- Closes the underside of a wall-hung electrical cabinet and lets the cables in.
- Datum: middle of the cabinet's back edge, seen from above.
- The cabinet wall above it is 2.28 mm steel sheet, 600 mm wide outside, with rear corners bent to a 4.8 mm outer radius. A front frame closes the cabinet 243.65 mm from the back.
- Two M63 cable glands pass through it. Power: 150 mm to the left, 182 mm from the back. Signals: 244 mm to the left, 90 mm from the back. Their lock nuts are 75 mm across flats.
- Carries the pull of the hanging cables; no other load.
- Indoors, with welding dust about.
- 20 a year.

The floor has to close the box against dust and hold two large glands, so a flat plate is enough. I cut it by laser from the same 2.28 mm S235 sheet as the wall, because equal thicknesses weld together without burning through one side. It weighs about 2.5 kg.

The outline is the cabinet's own, 600 × 243.65 mm, with the two rear corners rounded to 4.8 mm so that they follow the bent wall. The front corners stay square against the frame.

Each gland hole is 63.6 mm, which gives the M63 thread 0.6 mm of play and still leaves the gland's shoulder a sealing face. The holes lie 132 mm apart, so the 75 mm nuts can both be turned. The narrowest strip, between the signal hole and the side edge, is 24 mm.

The part in FreeCAD (millimetres):

```python
"""Cabinet floor. The origin is the middle of the back edge, on the underside; x points right, y up and z to the front."""

import FreeCAD as App
import Part
from FreeCAD import Vector

Y = Vector(0, 1, 0)
CUT_PLAY = 0.3  # of a laser-cut hole on what goes through it
HOOD_T = 6.35
GLAND_D = 63
CABINET_W, CABINET_H, CABINET_DEEP, CABINET_T, CABINET_R = 600, 800, 250, 2.28, 2.5
CABINET_BODY = CABINET_DEEP - HOOD_T
CABINET_GLANDS = [(-150, -CABINET_H / 2, 182), (-244, -CABINET_H / 2, 90)]


def moved(offset, points):
    return [Vector(*p) + offset for p in points]


def drill(shape, points, face, d, depth):
    """Holes into the face that looks along face."""
    return shape.cut([Part.makeCylinder(d / 2, depth, p, -face) for p in points])


def make_cabinet_roof():
    plate = Part.makeBox(CABINET_W, CABINET_T, CABINET_BODY, Vector(-CABINET_W / 2, 0, 0))
    corners = [
        e for e in plate.Edges
        if abs(e.CenterOfMass.z) < 0.01 and abs(e.CenterOfMass.x) > CABINET_W / 2 - 0.01
    ]
    return plate.makeFillet(CABINET_R + CABINET_T, corners)


plate = make_cabinet_roof()
plate = drill(plate, moved(Vector(0, CABINET_H / 2, 0), CABINET_GLANDS), -Y, GLAND_D + 2 * CUT_PLAY, CABINET_T)

result = plate
Part.show(result)
```
